This disc closes the front of a wire-stripping head that turns at 1,350 rpm and has no brake. Datum: rear face and spindle; angles from the counterweight.

- At 24 mm radius: two post tips, 6 × 9 mm, at 90° and 180°, and a 6 mm dowel pin at 270° that must slip out. All are locked from the rim, 5.5 mm forward.
- Wire guide, entering from the front: 14 mm across for 10 mm, then an 11 mm collar for 3 mm, ending flush behind. It is locked radially at 0°, 8 mm forward, and levered out from behind.
- Blade at 0°, 5 mm wide: it swings into the disc, moves 2 mm sideways and must stop 3.5 mm deep.
- Counterweight on the rear face: two M3 screws 20 mm apart, 16 mm out, sliding 7 mm radially. It pulls with up to 0.072 × 0.023 × 141² = 33 N.

The wire pulls forward with 40 N. The guard leaves 34 mm radius. 1,000 a year.

Everything at the front of the head is located by this disc, so face, rim and guide seat are turned in one chucking, and the three seats at 24 mm radius are milled in one holding. Aluminium 6061-T6 has a third of steel's weight, which shortens the run-down without a brake.

The disc is 62 mm across and clears the guard by 3 mm. Its 13 mm thickness is the guide's 10 mm seat plus the collar. A 12 mm hole lets the 11 mm collar through and leaves a shoulder for the guide. A slot 5 mm wide and 6 mm deep bares that shoulder from behind, for a screwdriver.

The blade's slot is 11 mm wide, for 5 mm of blade and its sideways movement. Its floor, 3.5 mm deep, ends the swing. Two stepped slots sink the counterweight's screw heads and allow the 7 mm of travel.

The posts have 6 H7 seats. The pin's seat is 6.03 mm, so the disc comes off it. Four radial M4 threads lock posts, pin and guide.

The part in CadQuery (millimetres):

```python
"""Front disc. Origin on the rear face."""

import cadquery as cq

EDGE = 0.5  # broken edges
LEAD_IN = 0.3  # on shaft ends and short seats
SLIP = 0.03  # added to the pin's seat, so that the disc slips off the pin
CLEAR = {3: 3.4, 4: 4.5, 5: 5.5}
COUNTERBORE = {3: (6, 3.3), 4: (8, 4.4), 5: (10, 5.4)}  # across, deep
HEAD_D = 62
FRONT_DISC_T = 13
POST_R = 24
SLIDE_POST, STOP_POST, PIVOT = (0, POST_R), (-POST_R, 0), (0, -POST_R)
POST_ANGLES = (90, 180, 270)
POST_TIP_D = 6
TIP_SEAT = 10
RIM_SCREW_Z = 5.5
PIN_D = 6
GUIDE_COLLAR_D = 11  # the heel bears on it; the same on every wire guide
TAIL_SLOT_W, TAIL_SLOT = 11, 3.5  # in the front disc, for heel and tail; its floor ends the swing
SLOT_R, SLOT_SPAN, SLOT_TRAVEL = 16, 20, 7
SLOT_DEPTH = 7
SLOT_L = SLOT_TRAVEL - (CLEAR[3] - 3)
WEIGHT_SCREWS = [(SLOT_R, s * SLOT_SPAN / 2) for s in (-1, 1)]
GUIDE_D = 14
GUIDE_L = 10
GUIDE_ROOT = 0.5
GUIDE_COLLAR_HOLE = GUIDE_COLLAR_D + 2 * GUIDE_ROOT
PUSH_ANGLE, PUSH_R, PUSH_W, PUSH_DEPTH = 60, 15, 5, 6  # a slot behind the front disc, through which a screwdriver levers the guide out
GUIDE_THREAD_R = 17
GUIDE_SCREW_Z = FRONT_DISC_T - GUIDE_L / 2


def radial(d, angle, r, z):
    """The room of a hole that runs from radius r away from the spindle."""
    hole = cq.Workplane("YZ", origin=(r, 0, z)).circle(d / 2).extrude(HEAD_D)
    return hole.rotate((0, 0, 0), (0, 0, 1), angle)


def seat(d, depth, mouth=LEAD_IN):
    """The room of a reamed or bored seat above z = 0, with its lead-in."""
    return (
        cq.Workplane("XZ")
        .polyline([(0, 0), (0, depth), (d / 2, depth), (d / 2, mouth), (d / 2 + mouth, 0)])
        .close()
        .revolve(360, (0, 0), (0, 1))
    )


post_seat, pin_seat = seat(POST_TIP_D, TIP_SEAT, EDGE), seat(PIN_D + SLIP, TIP_SEAT)

disc = (
    cq.Workplane("XY")
    .circle(HEAD_D / 2)
    .extrude(FRONT_DISC_T)
    .faces("<Z")
    .edges()
    .chamfer(EDGE)
    .faces(">Z")
    .workplane()
    .cboreHole(GUIDE_COLLAR_HOLE, GUIDE_D, GUIDE_L)  # 14 H7 for the wire guide
    .faces(">Z")
    .edges()
    .chamfer(EDGE)
)

for width, depth in ((COUNTERBORE[3][0], SLOT_DEPTH), (CLEAR[3], FRONT_DISC_T)):
    disc = disc.cut(
        cq.Workplane("XY", origin=(0, 0, FRONT_DISC_T))
        .pushPoints(WEIGHT_SCREWS)
        .slot2D(SLOT_L + width, width)
        .extrude(-depth)
    )

# for the blade's heel and tail
disc = disc.cut(cq.Workplane("XY").box(HEAD_D, TAIL_SLOT_W, TAIL_SLOT, centered=(False, True, False)))

# bares the guide's shoulder
disc = disc.cut(
    cq.Workplane("XY")
    .center(PUSH_R / 2, 0)
    .slot2D(PUSH_R, PUSH_W)
    .extrude(PUSH_DEPTH)
    .rotate((0, 0, 0), (0, 0, 1), PUSH_ANGLE)
)

for post in (SLIDE_POST, STOP_POST):  # 6 H7
    disc = disc.cut(post_seat.translate((*post, 0)))
disc = disc.cut(pin_seat.translate((*PIVOT, 0)))  # E7, so that it comes off the dowel pin

for angle in POST_ANGLES:
    disc = disc.cut(radial(4, angle, POST_R, RIM_SCREW_Z))
disc = disc.cut(radial(4, 0, 0, GUIDE_SCREW_Z))
disc = disc.cut(radial(CLEAR[4], 0, GUIDE_THREAD_R, GUIDE_SCREW_Z))  # relieved above the thread

result = disc
```
